This is the foot of a robot arm. It carries the first joint's output flange and takes in the supply. Heights are from its sole.

1. Below: a plate with M8 threads on Ø140 at 45°, and two Ø6 dowels at (0, ±53), standing 6 mm proud.
2. Above: a flange with a Ø70 spigot from 17 to 21.7 mm and a Ø92 lip that rests on the base at 21.7. A clamp of Ø112 outside and Ø88.6 bore grips 2.2 mm below that face. Two Ø5 × 10 dowels at radius 39.5, at 0° and 120°, stand 3 mm out of the base.
3. The arm turns above 27 mm, Ø114 near the joint. The M8 bolts must be reached beside it.
4. An M12 × 1 inlet enters along −x, 8.2 mm up, with 10 mm of thread.
5. Inside: a connector of 16 × 25 × 7 mm and a lead loop of 22 mm radius, both screwed down.
6. Load: 220 N m in any direction. 400 a year.

Most of the base is round, so it is turned from a 6061-T6 slug, and only the outline and holes are milled. At 400 a year that needs no pattern.

The bolts must clear the Ø114 arm. On Ø140 their head pockets begin at radius 63, 6 mm outside it, so a key passes. Four lobes carry them, blended into a Ø124 body. The heads seat 6 mm above the sole.

The top is a Ø92 lip, 2.2 mm thick, over a groove turned to Ø88 for the clamp. The flange's lip backs it face to face, so the clamp squeezes it and doesn't bend it. Inside, a room of Ø69 leaves a 4.5 mm floor, which takes the M3 threads for the clips.

One plate dowel has a round hole, the other a radial slot 6.05 mm wide, so that their spacing needn't be exact. A flat at 61 mm seats the inlet.

CAD program (FreeCAD, mm):

```python
"""Base."""

import math
import FreeCAD as App
import Part
from FreeCAD import Vector

BASE_H = 27  # mounting face to the J1 seam
LEAD = 0.4  # lead-in on bores, spigots and shaft ends
GAP = 1  # between the end face of a drive's housing and its output flange
DOWEL_ANGLES = (0, 120)
DOWEL_PLAY = 0.05
RELIEF = 0.5
CLIP_W = 3  # the clip that holds the lead loop on the floor

# J1 to J3
skin_d = 114
lip_d, lip_height, lip_t = 92, 2, 2.2
flange_t, opening_d = 9, 70
dowel_d, dowel_radius, dowel_seat = 5, 39.5, 7
clip_m, loop = 3, 22
flange_face = -GAP - flange_t
joint_z = (flange_face - GAP) / 2 + 0.2
root = lip_d / 2 - lip_height

BASE_D, LOBE_D, LOBE_BLEND, LOBE_H = 124, 26, 50, 10
BASE_EDGE = 0.4  # the break on the lobes' edges
BASE_BOLT_CIRCLE, BASE_BOLT_ANGLES, BASE_BOLT_FLOOR = 140, (45, 135, 225, 315), 6
BASE_BOLT_CLEAR, BASE_BOLT_COUNTERBORE = 9, 14
BASE_DOWEL = (6, 12, 53)  # diameter, length, radius
BASE_SLOT = (8, BASE_DOWEL[0] + DOWEL_PLAY, BASE_DOWEL[1] / 2 + 1)  # one dowel places the base, the other clocks it in a radial slot: length, width, depth
INLET_M, INLET_PITCH = 12, 1
INLET_GRIP = 10
INLET_Z = 8.2
INLET_FACE = 61
INLET_FLAT = 24
BASE_ROOM, BASE_FLOOR = 69, 4.5  # the room for the connector and the service loop
CONNECTOR_L = 16
CONNECTOR_X = 21
SADDLE_EAR = 4
OVERCUT = 0.3


def polar(radius, angle, z=0):
    return Vector(radius * math.cos(math.radians(angle)), radius * math.sin(math.radians(angle)), z)


def base_slope():
    """The outer and the inner end (r, z) of the cone on the lobes."""
    return ((BASE_BOLT_CIRCLE + LOBE_D) / 2 + 1, LOBE_H - BASE_H), (skin_d / 2 + 2, flange_face)


def base_outline():
    """About the J1 seam, like the flange that stands in it."""
    tip, floor = base_slope()[0][0], BASE_FLOOR - BASE_H
    return [(0, -BASE_H), (tip, -BASE_H), *base_slope(),
            # from the link's shoulder through the clamp's groove to the edge of its lip
            (root, flange_face), (root, joint_z - lip_t), (lip_d / 2, joint_z - lip_t), (lip_d / 2, joint_z),
            # the H7 bore that an output flange's spigot stands in
            (opening_d / 2 + LEAD, joint_z), (opening_d / 2, joint_z - LEAD), (opening_d / 2, flange_face - RELIEF),
            (BASE_ROOM / 2, flange_face - RELIEF), (BASE_ROOM / 2, floor), (0, floor)]


def base_arcs():
    """The lobed outline, anticlockwise: each arc's end and radius, negative where it is hollow."""
    body, lobe, out = BASE_D / 2, LOBE_D / 2, BASE_BOLT_CIRCLE / 2
    spread = math.degrees(math.acos(((body + LOBE_BLEND) ** 2 + out ** 2 - (lobe + LOBE_BLEND) ** 2) / (2 * (body + LOBE_BLEND) * out)))
    arcs = []
    for a in BASE_BOLT_ANGLES:
        centre = polar(out, a)
        first, last = [centre + (polar(body + LOBE_BLEND, a + way * spread) - centre).normalize() * lobe for way in (-1, 1)]
        arcs += [(polar(body, a - spread), body), (first, -LOBE_BLEND), (last, lobe), (polar(body, a + spread), -LOBE_BLEND)]
    return arcs


def radius_arc(start, end, radius):
    """The short arc between two points; it bulges to the right for a positive radius."""
    chord = end - start
    sagitta = abs(radius) - math.sqrt(radius ** 2 - (chord.Length / 2) ** 2)
    side = Vector(chord.y, -chord.x, 0).normalize() * math.copysign(sagitta, radius)
    return Part.Arc(start, (start + end) * 0.5 + side, end).toShape()


def base_plan():
    arcs = base_arcs()
    edges = [radius_arc(start, end, radius) for (start, _), (end, radius) in zip([arcs[-1], *arcs[:-1]], arcs)]
    plan = Part.Face(Part.Wire(edges)).extrude(Vector(0, 0, -BASE_H))
    flat = Part.makeBox(BASE_D / 2, INLET_FLAT, BASE_H + 2, Vector(-INLET_FACE - BASE_D / 2, -INLET_FLAT / 2, -BASE_H - 1))
    return plan.cut(flat)


def base_slot():
    """Its length points at the other dowel."""
    length, width, depth = BASE_SLOT
    r, y, z = width / 2, -BASE_DOWEL[2], -BASE_H
    low, high = y - (length - width) / 2, y + (length - width) / 2
    wire = Part.Wire([
        Part.LineSegment(Vector(r, low, z), Vector(r, high, z)).toShape(),
        Part.Arc(Vector(r, high, z), Vector(0, high + r, z), Vector(-r, high, z)).toShape(),
        Part.LineSegment(Vector(-r, high, z), Vector(-r, low, z)).toShape(),
        Part.Arc(Vector(-r, low, z), Vector(0, low - r, z), Vector(r, low, z)).toShape(),
    ])
    return Part.Face(wire).extrude(Vector(0, 0, depth))


def base_holes():
    holes = []
    for a in BASE_BOLT_ANGLES:
        seat = BASE_BOLT_FLOOR - BASE_H
        holes.append(Part.makeCylinder(BASE_BOLT_COUNTERBORE / 2, flange_face + OVERCUT - seat, polar(BASE_BOLT_CIRCLE / 2, a, seat)))
        holes.append(Part.makeCylinder(BASE_BOLT_CLEAR / 2, BASE_BOLT_FLOOR + 2, polar(BASE_BOLT_CIRCLE / 2, a, -BASE_H - 1)))

    # The dowels are pressed home in these blind holes, and stand out less far than the spigot.
    for a in DOWEL_ANGLES:
        holes.append(Part.makeCylinder(dowel_d / 2, dowel_seat + OVERCUT, polar(dowel_radius, a, joint_z - dowel_seat)))

    holes.append(Part.makeCylinder(BASE_DOWEL[0] / 2, BASE_SLOT[2] + OVERCUT, Vector(0, BASE_DOWEL[2], -BASE_H - OVERCUT)))

    # The screws of the clip that holds the service loop, and of the connector's clamp.
    for x, y in ((clip_m + 1 + CLIP_W / 2, loop), (CONNECTOR_X - CONNECTOR_L / 2 - SADDLE_EAR, 0)):
        holes.append(Part.makeCylinder(clip_m / 2, BASE_FLOOR + 2, Vector(x, y, -BASE_H - 1)))

    inward, z = Vector(1, 0, 0), INLET_Z - BASE_H
    thread = INLET_GRIP + 1.6 * INLET_PITCH
    depth = INLET_FACE - BASE_ROOM / 2 + 1
    d = INLET_M - INLET_PITCH
    holes.append(Part.makeCylinder(INLET_M / 2, thread + OVERCUT, Vector(-INLET_FACE - OVERCUT, 0, z), inward))
    holes.append(Part.makeCylinder(d / 2, depth + OVERCUT, Vector(-INLET_FACE - OVERCUT, 0, z), inward))
    # the drill's point runs out in the floor
    holes.append(Part.makeCone(d / 2, 0, 0.3 * d, Vector(-INLET_FACE + depth, 0, z), inward))
    return holes


points = [Vector(r, 0, z) for r, z in base_outline()]
half_section = Part.Face(Part.makePolygon(points + points[:1]))
base = half_section.revolve(Vector(0, 0, 0), Vector(0, 0, 1), 360)
base = base.common(base_plan())

# both rims of the slope, without its seam, and the rim of the sole
slope = max([f for f in base.Faces if isinstance(f.Surface, Part.Cone)], key=lambda f: f.Area)
sole = min(base.Faces, key=lambda f: f.CenterOfMass.z)
rims = [e for e in slope.Edges if not isinstance(e.Curve, Part.Line)]
base = base.makeChamfer(BASE_EDGE, rims + sole.Edges)

for tool in [base_slot(), *base_holes()]:
    base = base.cut(tool)

result = base
Part.show(result)
```
